A small geared stepper motor turns a boat's camera platform through a pair of spur gears. Design the motor's gear.

Heights are from the motor's mounting face:

- Motor shaft: 3 mm across with one flat, 2.5 mm over the flat, 7.5 mm long.
- The platform's gear has 54 teeth of module 1, 20° pressure angle, from 6 to 10 mm. Its axis is 35 mm away.
- From 10 mm up, the platform's rim reaches to 7 mm from the motor's axis.
- The motor gives up to 0.02 N m at about 14 rpm, both ways.
- The platform's gear is printed nylon, so the mesh needs about 0.3 mm of backlash.
- The gear runs dry in a closed housing, and 300 are needed a year.

The centre distance fixes the count: 2 × 35 − 54 = 16 teeth, a reduction of 3.4.

The teeth carry 0.02 N m / 8 mm = 2.5 N, which bends them by only 2 to 3 MPa. Powder-printed PA12 is ample for that, runs dry at 14 rpm and needs no cutter or mould.

The gear's tips reach 9 mm from the motor's axis, under the platform's rim. Its teeth therefore stop at 9.5 mm, 0.5 mm below that rim. They start at 5.5 mm and so share 3.5 mm of width with the larger gear. Each tooth is thinned by its half of the backlash, which also absorbs printing error.

A boss 7 mm across fills the height below the teeth and starts 1 mm above the motor. The D-shaped bore has 0.05 mm of room a side, for a drop of adhesive.

The part in CadQuery (millimetres):

```python
"""Pan wheel."""

import math
import cadquery as cq

PLATFORM_Z = (9, 11, 14)
MODULE, PRESSURE_ANGLE, BACKLASH = 1, 20, 0.3
PINION_TEETH = 16
PAN_MOTOR_Z = 3


def gear(teeth, z0, z1, turn=0):
    """Involute teeth, each thinned by half the backlash; the first stands so many pitches from the x axis."""
    pitch = MODULE * teeth / 2
    base, root, tip = pitch * math.cos(math.radians(PRESSURE_ANGLE)), pitch - 1.25 * MODULE, pitch + MODULE
    involute = lambda r: math.tan(math.acos(base / r)) - math.acos(base / r)
    half = lambda r: (math.pi * MODULE - BACKLASH) / (4 * pitch) + involute(pitch) - involute(max(r, base))
    flanks = []
    for k in range(teeth):
        for side, radii in ((-1, (root, pitch, tip)), (1, (tip, pitch, root))):
            angles = [2 * math.pi * (k + turn) / teeth + side * half(r) for r in radii]
            flanks.append([(r * math.cos(a), r * math.sin(a)) for r, a in zip(radii, angles)])

    outline = cq.Workplane("XY", origin=(0, 0, z0)).moveTo(*flanks[0][0]).threePointArc(*flanks[0][1:])
    for start, middle, end in flanks[1:]:
        outline = outline.lineTo(*start).threePointArc(middle, end)
    return outline.close().extrude(z1 - z0)


def d_shaft(length, grow=0):
    """A 3 mm shaft with one flat, from z = 0 up."""
    radius, flat = 1.5 + grow, 1 + grow
    y = math.sqrt(radius**2 - flat**2)
    return cq.Workplane("XY").moveTo(flat, y).threePointArc((-radius, 0), (flat, -y)).close().extrude(length)


low, high = (z - PAN_MOTOR_Z for z in (PLATFORM_Z[0] - 0.5, PLATFORM_Z[2] - 1.5))
wheel = (
    cq.Workplane("XY", origin=(0, 0, 1))
    .circle(7 / 2)
    .extrude(low - 1)
    .union(gear(PINION_TEETH, low, high, 0.5))
    .cut(d_shaft(high, 0.05))
)

result = wheel
```
